Design the left foot of a 3.3 kg robot that walks slowly, with its weight always over a sole. Datum: the floor under the ankle, x to the robot's left, toes toward −y.
- A 1.5 mm rubber pad lies under the foot.
- Roll axis 58 mm up, along y. A servo horn faces forward at y = −68.5 mm and an idler faces back at y = 30.9. Both are 28 mm across, with eight M2.5 threads evenly spaced on a 22 mm circle, one of them straight above the axis, and 10 mm hubs 2 mm proud. The foot is pushed on from below.
- Between them the ankle's servos roll 30° each way; their lowest corners sweep a 51 mm radius.
- The right foot's half begins at x = −58.
- On one foot the weight falls up to 25 mm inward of the ankle and about 30 mm ahead of it.
- Landing: 65 N at y = −37.5. Roll stall: 6 N m.
- 5 a year, and light, since it swings.

The weight falls inward and ahead of the ankle, so the foot must reach well past it on those sides. It reaches 56 mm inward, 2 mm short of the middle, and 162 mm forward, with 45 mm of heel. ABS keeps it light, and it is printed sole down with supports in the toe.

The floor is 3.5 mm thick. Its top lies 53 mm below the roll axis and clears the servos' 51 mm sweep by 2 mm. The curved sides are a 1.6 mm skin, open above from instep to heel so that the ankle can roll inside.

Two lugs rise from the floor. The front one is 8 mm thick and widens from 42 to 52 mm at its root, since it takes the roll torque and 45 N of the landing. It is slotted from the top for the horn's hub. The rear one, 6.5 mm thick, holds the idler. Seven fitted screws in 4 mm of plastic bear 7.8 MPa at stall.

The model, in CadQuery:

```python
"""Left foot."""

import math
import cadquery as cq

ANKLE_Z = 58
HORN_FACE = 24
HORN_T = 4
HORN_PCD = 22
HUB_D = 10
HUB_H = 2
IDLER_FLOAT = 0.3
M25_CBORE = 5.4
CBORE_L = 22
M25_FIT = 2.55  # drilled to the screws' own size in a jig: they clock a link to its horn, and carry the torque as pins
RING_GRIP = 4
GROOVE_W, GROOVE_H, FLARE = HUB_D + 0.4, HUB_H + 0.4, 4  # passes the hub as a fork slides on
LEAD_IN = 0.6
LEAD_L = 2
CORNER_R = 2
SKIN = 1.6
ROLL_Y = -44.5  # middle plane of the roll servo
BRACKET_T = 1.52
BRACKET_Y = 24.5
STUB_COLLAR = 0.6
FRONT_SEAT = ROLL_Y - HORN_FACE
STUB_Y = BRACKET_Y + BRACKET_T
REAR_SEAT = STUB_Y + STUB_COLLAR + IDLER_FLOAT + HORN_T
FOOT_INNER, FOOT_OUTER, FOOT_WIDEST, HEEL, TOE_LEAN, FOOT_FULL = -56, 55, -75, 45, -11, (2.5, 3.2)
SOLE_T = 1.5
FOOT_FLOOR = 3.5
RIM_Z = 36
FOOT_ROWS = [(SOLE_T, 7.7, 76), (5, 3.6, 81.5), (11, 0.8, 85.5), (18, 0, 87), (25, 0.2, 84), (31, 1.2, 75.5), (36, 3.3, 62), (40, 6.3, 45), (42.6, 9.5, 27), (44, 12.5, 11)]
LUG_W, LUG_ROOT_W, LUG_TOP, LUG_FRONT, LUG_R, LUG_BLEND, LUG_COVE = 42, 52, 16, -76.5, 4, 1.5, 4
REAR_LUG_W, REAR_LUG_T, INSTEP_Y, INSTEP_COVE = 38, 6.5, -74.5, 6
UP = (0, 0, 1)
AHEAD = (0, -1, 0)
BEHIND = (0, 1, 0)


def facing(origin, out, up):
    """A plane whose z points along out and whose y points along up."""
    return cq.Plane(origin, cq.Vector(up).cross(cq.Vector(out)), out)


def ring():
    """The holes of a horn in a fork; the first lies over the hub's groove, and takes no screw."""
    return [(HORN_PCD / 2 * math.sin(k * math.pi / 4), HORN_PCD / 2 * math.cos(k * math.pi / 4)) for k in range(1, 8)]


def oval(z, x0, x1, y0, widest, y1, full, lean=0):
    """A closed outline at height z. full: 2 an ellipse, more is squarer, for front and back; lean shifts the front tip."""
    points = []
    for k in range(32):
        c, s = -math.sin(k * math.pi / 16), math.cos(k * math.pi / 16)
        n = full[s > 0]
        r = (abs(c) ** n + abs(s) ** n) ** (-1 / n)
        points.append(cq.Vector((x0 + x1 + (x1 - x0) * r * c) / 2 + lean * min(r * s, 0) ** 2, widest + r * s * (y1 - widest if s > 0 else widest - y0), z))
    return cq.Wire.assembleEdges([cq.Edge.makeSpline(points, periodic=True, parameters=list(range(33)))])


def foot_outline(z, drawn_in, toe):
    return oval(z, FOOT_INNER + drawn_in, FOOT_OUTER - drawn_in, FOOT_WIDEST - toe, FOOT_WIDEST, HEEL - drawn_in, FOOT_FULL, TOE_LEAN * toe / FOOT_ROWS[3][2])


def brick(x, y, z):
    """A box between the bounds x, y and z."""
    return cq.Workplane("XY", origin=(x[0], y[0], z[0])).box(x[1] - x[0], y[1] - y[0], z[1] - z[0], centered=False)


def about(width):
    return -width / 2, width / 2


def horn_seat(plane, mouth, groove=GROOVE_H):
    """What a cheek leaves free for a horn or idler whose face lies on the plane: fitted holes with counterbores, and the hub's groove, which opens at y = mouth."""
    holes = cq.Workplane(plane).pushPoints(ring()).circle(M25_FIT / 2).extrude(RING_GRIP)
    cbores = cq.Workplane(plane).workplane(offset=RING_GRIP).pushPoints(ring()).circle(M25_CBORE / 2).extrude(CBORE_L)
    half, start = GROOVE_W / 2, mouth - 1
    hub = (
        cq.Workplane(plane)
        .workplane(offset=-1)
        .circle(GROOVE_W / 2)
        .extrude(groove + 1)
        .polyline([(-half, 0), (half, 0), (half, start), (half + FLARE, start + FLARE), (-half - FLARE, start + FLARE), (-half, start)])
        .close()
        .extrude(groove + 1)
    )
    return hub.union(holes).union(cbores)


def roll_fork(z, way):
    return [facing((0, FRONT_SEAT, z), AHEAD, way), facing((0, REAR_SEAT, z), BEHIND, way)]


FOOT_SEATS = roll_fork(ANKLE_Z, UP)


def front_lug(low, top):
    def plan(width):
        return cq.Sketch().rect(width, FRONT_SEAT - LUG_FRONT).vertices("<Y").fillet(LUG_R).reset()

    return (
        cq.Workplane("XY", origin=(0, (LUG_FRONT + FRONT_SEAT) / 2, low))
        .placeSketch(plan(LUG_ROOT_W), plan(LUG_W).moved(cq.Location((0, 0, top - low))))
        .loft(ruled=True)
        .faces(">Z")
        .edges()
        .filter(lambda e: e.Center().y < FRONT_SEAT - 1)
        .fillet(LUG_BLEND)
    )


def make_left_foot():
    floor, top = SOLE_T + FOOT_FLOOR, ANKLE_Z + LUG_TOP
    widest, crown = FOOT_ROWS[3][0], FOOT_ROWS[-1][0]

    room = cq.Workplane(obj=cq.Solid.makeLoft([
        foot_outline(z - SKIN * math.sqrt(max(z - widest, 0) / (crown - widest)), drawn_in + SKIN, toe - SKIN)
        for z, drawn_in, toe in FOOT_ROWS
    ]))
    room = room.cut(brick((FOOT_INNER, FOOT_OUTER), (FOOT_WIDEST - FOOT_ROWS[3][2], HEEL), (0, floor)))
    room = room.cut(brick(about(REAR_LUG_W), (REAR_SEAT + 1, HEEL), (0, crown)))  # the rear lug grows out of the heel

    lug = front_lug(floor - 1, top)
    foot = (
        cq.Workplane(obj=cq.Solid.makeLoft([foot_outline(*row) for row in FOOT_ROWS]))
        .union(lug)
        .edges(cq.selectors.BoxSelector((FOOT_INNER, LUG_FRONT - 1, crown - 0.1), (FOOT_OUTER, FRONT_SEAT - 1, crown + 0.1)))
        .fillet(LUG_COVE)  # the lug flows into the toe
        .cut(room)
    )

    # open from the instep to the heel; the toe runs into the rim in a cove
    opening = (
        cq.Workplane("YZ")
        .moveTo(INSTEP_Y + INSTEP_COVE, RIM_Z)
        .lineTo(HEEL, RIM_Z)
        .lineTo(HEEL, top)
        .lineTo(INSTEP_Y, top)
        .lineTo(INSTEP_Y, RIM_Z + INSTEP_COVE)
        .tangentArcPoint((INSTEP_COVE, -INSTEP_COVE))
        .close()
        .extrude(FOOT_OUTER - FOOT_INNER, both=True)
    )
    rear_lug = (
        brick(about(REAR_LUG_W), (REAR_SEAT, REAR_SEAT + REAR_LUG_T), (floor - 1, top))
        .edges("|Y and >Z")
        .fillet(CORNER_R)
    )
    foot = foot.cut(opening).union(lug).union(rear_lug)

    for y, way in ((FRONT_SEAT, 1), (REAR_SEAT, -1)):  # lead-in at the mouth of the fork
        lead_in = (
            cq.Workplane("YZ")
            .polyline([(y, top), (y, top - LEAD_L), (y - way * LEAD_IN, top)])
            .close()
            .extrude(LUG_ROOT_W / 2, both=True)
        )
        foot = foot.cut(lead_in)
    for seat, groove in zip(FOOT_SEATS, (FRONT_SEAT - LUG_FRONT + 1, GROOVE_H)):
        foot = foot.cut(horn_seat(seat, LUG_TOP, groove))
    return foot


result = make_left_foot()
```
